Coffee drips onto the gripper of our barista robot. Design a housing that keeps drips off its top and sides and lifts off upward. Measure forward from the tool flange, and up and sideways from its axis.

The gripper's body runs from 28 to 148 mm, is ±40 high and, with its end plugs, ±50 wide. Its top has M3 threads through a 6 mm wall at 42 mm forward, ±22 sideways. Jaws move between 158 and 168 mm, within ±38 high and ±47 wide. Their posts, ±7.5 high and out to ±32 sideways, go on forward. The fingers start at 181 mm.

Behind, a 52 mm hub enters on the axis. A cable plug sits beside it at 26 mm up and 25 sideways and takes up to 8 mm round its centre. The jaws are serviced from below, the wiring inside the body through its plugged ends, with the housing off. It travels with the arm, so keep it light. 300 a year, 900 over the contract.

The housing is a hood, open below, so that it drops over the body and leaves the jaws in reach. It is 110 mm wide and runs from 23 to 179 mm, stopping 2 mm short of the fingers. The roof is 54 mm above the axis and the sides end 40 mm below it.

Two end notches let the moving and fixed pieces through. The rear one reaches 36 mm up, over hub and plug. The front one reaches 12 mm up, over the jaw posts. Their sides lean 3°, so the mould's halves can shut on each other there without slides.

Two screws go down through bosses that stand on the body's top. They are near the rear, so two thin ribs straddle the body at both ends with a few tenths of play and keep the front from swaying.

PC-ABS V0 with a 2.5 mm wall is light. It is moulded in dark colour, so knocks don't show as chipped paint.

The part in CadQuery (millimetres):

```python
"""Gripper shroud. The origin is on the tool flange's face and axis: z runs forward, -x up and y sideways."""

import math
import cadquery as cq

CLEAR = {2.5: 2.9, 3: 3.4, 4: 4.5, 5: 5.5, 6: 6.6}

SHROUD_TOP, SHROUD_BOTTOM, SHROUD_WIDTH, SHROUD_FROM, SHROUD_TO, SHROUD_EDGE = -54, 40, 110, 23, 179, 14
SHROUD_WALL, SHROUD_NOTCHES = 2.5, [(SHROUD_FROM, 78, 36), (SHROUD_TO, 96, 12)]  # for the hub with the cable plug, and for the jaw posts: place, width, height
NOTCH_LEAN = 3  # degrees; the mould's halves shut on each other along the notches' sides
BODY_REAR = 28
BODY_SECTION, BODY_WALL, BODY_WIDTH, END_CAP = (80, 120), 6, 96, 2  # box section
BODY_MIDDLE, BODY_FRONT = BODY_REAR + BODY_SECTION[1] / 2, BODY_REAR + BODY_SECTION[1]
SHROUD_SCREWS = [(22, 42), (-22, 42)]
SHROUD_RIBS, RIB_THICK, RIB_FOOT = (BODY_REAR + BODY_WALL / 2, BODY_FRONT - BODY_WALL / 2), 1.2, 30  # they straddle the body


def slab(level, width, length, start, end, taper):
    """A drafted block centred on z = level, narrowing from x = start to x = end."""
    inset = 2 * abs(end - start) * math.tan(math.radians(taper))
    return (
        cq.Workplane("YZ", origin=(start, 0, level))
        .rect(width, length)
        .workplane(offset=end - start)
        .rect(width - inset, length - inset)
        .loft()
    )


def shroud_body(wall=0):
    """The hood as if it were solid, with draft toward its top; with a wall, the room inside it."""
    return (
        slab(
            (SHROUD_FROM + SHROUD_TO) / 2,
            SHROUD_WIDTH - 2 * wall,
            SHROUD_TO - SHROUD_FROM - 2 * wall,
            SHROUD_BOTTOM,
            SHROUD_TOP + wall,
            taper=1,
        )
        .faces("<X")
        .edges("<Y or >Y")
        .fillet(SHROUD_EDGE - wall)
        .faces("<Z or >Z")
        .edges("not >X")
        .fillet(6 - wall)
    )


def shroud_hollow():
    hollow = shroud_body(SHROUD_WALL)
    for level, width, top in SHROUD_NOTCHES:
        hollow = hollow.union(slab(level, width, 20, SHROUD_BOTTOM, -top, NOTCH_LEAN))

    body_room = slab(BODY_MIDDLE, BODY_WIDTH + 2 * END_CAP + 1.2, 200, -RIB_FOOT, -BODY_SECTION[0] / 2 - 0.2, taper=2)
    for level in SHROUD_RIBS:
        rib = slab(level, SHROUD_WIDTH, RIB_THICK + 0.5, SHROUD_TOP, -RIB_FOOT, taper=0.6)
        hollow = hollow.cut(rib.cut(body_room))

    height = -SHROUD_TOP - BODY_SECTION[0] / 2
    up = cq.Vector(-1, 0, 0)
    for y, z in SHROUD_SCREWS:
        foot = cq.Vector(-BODY_SECTION[0] / 2, y, z)
        boss = cq.Solid.makeCone(3.6, 4, height, foot, up)
        bore = cq.Solid.makeCone(CLEAR[3] / 2 + 0.2, CLEAR[3] / 2, height, foot, up)
        hollow = hollow.cut(cq.Workplane(obj=boss)).union(cq.Workplane(obj=bore))
    return hollow


result = shroud_body().cut(shroud_hollow())
```
